An ultrasonic module must stand upright on a servo's two-armed horn and swing 90° to each side, with its header close to the pan axis so that the lead hardly moves. The horn offers two pilots for 2 mm tapping screws, 10 mm to either side of the axis, and its own centre screw, with a 4 mm head, is fitted from above after the bracket is on. The module is a 45 x 20 mm board with M2 holes on 41.6 x 16.6 mm; from its centre, two 16 mm transducers stand forward 13 mm to each side, a crystal 10.6 x 4.2 x 3.6 mm sits 7.4 mm below, and four solder joints at 2.54 mm pitch stand 1.2 mm forward 8 mm above; a wall may push on it with 9 N, and we make 1,000 a year.

One bend is enough: a foot on the horn and a face for the module, in 1 mm DC01 steel, laser-cut and powder coated.

The board lies behind the face and its transducers look through two 17 mm holes, 0.5 mm clear all round. The board can only lie flat if nothing on its front touches steel. So a notch 11.6 mm wide clears the crystal, and a cut in the top edge clears the header's solder joints.

The face's front lies 8.4 mm ahead of the pan axis. That brings the header behind the board almost onto the axis, where the lead twists more than it swings.

In the foot, a 5 mm hole lets the horn's centre screw through, between two 2.4 mm holes for the tapping screws. The face's lower screw holes lie close to the bend, which is made on a narrow die. At worst 4 mm of steel beside a transducer hole carries the upper screw's half of the push: 4.5 x 11.3/(4/6) = 76 MPa.

The part in build123d (millimetres):

```python
"""Sensor bracket. The origin is on the pan axis, under the foot."""

import math
from build123d import *

SHEET = 1
BEND_R = 1  # inside radius of every bend
M2_HOLE = 2.4
EDGE_R = 2  # corners that hands meet
FACE_W, FACE_H, FACE_AHEAD, FACE_BEHIND = 50, 25, 8.4, 5.8
BROW = [(4.3, 18.4), (6, 21.7), (15, FACE_H)]  # relief over the header's solder joints
EYE_Z, EYE_HOLE = 13.5, 17
RELIEF_W, RELIEF_H, RELIEF_DEPTH = 11.6, 8.6, 3.5  # clears the crystal
HORN_ACCESS = 5
HORN_PITCH = 20
SENSOR_HOLES = (41.6, 16.6)
EYE_PITCH = 26
UP = (Align.CENTER, Align.CENTER, Align.MIN)


def corners_at(sketch, *points):
    """The corners of a sketch that lie at these points."""
    return [min(sketch.vertices(), key=lambda v: math.dist((v.X, v.Y), p)) for p in points]


def folded(*points):
    """The section of a sheet that is folded along this middle line."""
    with BuildSketch() as section:
        with BuildLine():
            FilletPolyline(*points, radius=BEND_R + SHEET / 2)
        trace(line_width=SHEET)
    return section.sketch


face = SHEET / 2 - FACE_AHEAD
with BuildPart() as bracket:
    extrude(Plane.YZ * folded((FACE_BEHIND, SHEET / 2), (face, SHEET / 2), (face, FACE_H)), amount=FACE_W / 2, both=True)
    fillet(bracket.edges().filter_by(Axis.Z).group_by(Axis.Y)[-1], EDGE_R)
    chamfer(bracket.edges().filter_by(Axis.Y).group_by(Axis.Z)[-1], EDGE_R)
    with BuildSketch(Plane.XZ.offset(FACE_AHEAD)) as openings:
        Polygon(*[(-x, z) for x, z in reversed(BROW)], *BROW, align=None)
        Rectangle(RELIEF_W, 2 * RELIEF_H)
        fillet(corners_at(openings, (RELIEF_W / 2, RELIEF_H), (-RELIEF_W / 2, RELIEF_H)), EDGE_R)
        with Locations((0, EYE_Z)):
            with GridLocations(EYE_PITCH, 0, 2, 1):
                Circle(EYE_HOLE / 2)
            with GridLocations(*SENSOR_HOLES, 2, 2):
                Circle(M2_HOLE / 2)
    extrude(amount=-RELIEF_DEPTH, mode=Mode.SUBTRACT)
    Cylinder(HORN_ACCESS / 2, SHEET, align=UP, mode=Mode.SUBTRACT)
    with GridLocations(HORN_PITCH, 0, 2, 1):
        Cylinder(M2_HOLE / 2, SHEET, align=UP, mode=Mode.SUBTRACT)

result = bracket.part
```
